The steel deck under the sitter's feet in a massage chair is held 29 mm above two box tubes, at four points. The tubes are 20 mm wide with corners of 4 mm radius, and an M5 × 16 screw comes down at each point through 7 mm of deck and clamped layers and must come out again for service. When a 150 kg sitter stands up, nearly all the weight, 1,500 N, may come down on one point; 12,000 a year.

Height and screw are given, which leaves the section and how it stands on the tube.

With 4 mm corners, a 20 mm tube has a flat of 12 mm, so I take 12 mm round bar: the thickest that stands on the flat all round and can be welded there. S235 bright bar is sawn to 29 mm.

Strength isn't the issue. Round the thread 93 mm² of steel remain, and 1,500 / 93 = 16 MPa.

The top is tapped M5, 12 mm deep. The screw enters by 16 − 7 = 9 mm, nearly two diameters, and can't bottom. The thread is blind, so the foot stays solid for the weld. The post is powder coated with its frame, with a heat-proof plug in the thread, since powder on the flanks would jam the screw.

CAD program (CadQuery, mm):

```python
"""Deck post."""

from math import radians, tan
import cadquery as cq

ARM_TUBE = (20, 30, 2)
BASE_TUBE = (30, 40, 2.5)
THREAD_PITCH = {3: 0.5, 4: 0.7, 5: 0.8, 6: 1, 8: 1.25}
STANDOFF_D = 12
HEEL_TUBE = (BASE_TUBE[1], BASE_TUBE[0], BASE_TUBE[2])  # laid flat
HEEL_Z = 48
DECK_Z = 92
SOLE_FLOOR = HEEL_Z - HEEL_TUBE[1] / 2


def blind(top, d, depth):
    """The room of a blind hole with the drill's point; a tapped one is drilled two pitches deeper."""
    r, floor = round(d - THREAD_PITCH[d], 1) / 2, depth + 2 * THREAD_PITCH[d]
    profile = [
        (0, top + 1),
        (d / 2, top + 1),
        (d / 2, top - depth),
        (r, top - depth),
        (r, top - floor),
        (0, top - floor - r * tan(radians(31))),
    ]
    return cq.Workplane("XZ").polyline(profile).close().revolve(360, (0, 0, 0), (0, 1, 0))


def tapped_post(d, length, thread, depth):
    return cq.Workplane("XY").circle(d / 2).extrude(length).cut(blind(length, thread, depth))


def make_deck_post():
    return tapped_post(STANDOFF_D, DECK_Z - SOLE_FLOOR - ARM_TUBE[1], 5, 12)


result = make_deck_post()
```
